The hollow posts of our library bay are open at the top, and each needs a closure that also anchors the bay to the wall.

The post is steel tube, 40 x 60 mm outside with R5 corners and a 2 mm wall. The installer brings a wall tie with an M6 screw. He puts it in from above, on the post's centre, with the bay already against the wall. Nobody can reach inside the tube to hold a nut.

A tie may pull sideways on its screw with up to 150 N when someone tugs at one end of an empty bay. The closure may add up to 5 mm to the post's height. It lives indoors and gets wiped with damp cloths. Two go on each bay, so 4,000 a year.

A flat plate does both jobs. It is 3 mm S235, laser-cut to the tube's own outline, 40 x 60 mm with R5 corners, so that it can be welded on all round and closes the post flush.

The M6 thread is tapped straight into the plate at its centre, because a loose nut inside the tube couldn't be held. At 1 mm pitch, 3 mm of plate gives three turns of thread, ample for 150 N across the screw. The edges are tumbled before welding, since hands and cloths pass over them. The thread is plugged while the post is powder-coated, or paint would fill it.

The model, in CadQuery:

```python
"""Upright cap."""

import cadquery as cq

TUBE_W, TUBE_D, TUBE_R = 40, 60, 5  # outside section of the post, and its corner radius
PLATE = 3  # thickness of the cap
TIE_D = 6  # M6 thread in each cap, for the wall tie that the installer chooses to suit the wall

cap = (
    cq.Workplane("XY")
    .rect(TUBE_W, TUBE_D)
    .extrude(PLATE)
    .edges("|Z")
    .fillet(TUBE_R)
    .faces(">Z")
    .workplane()
    .hole(TIE_D)
)

result = cap
```
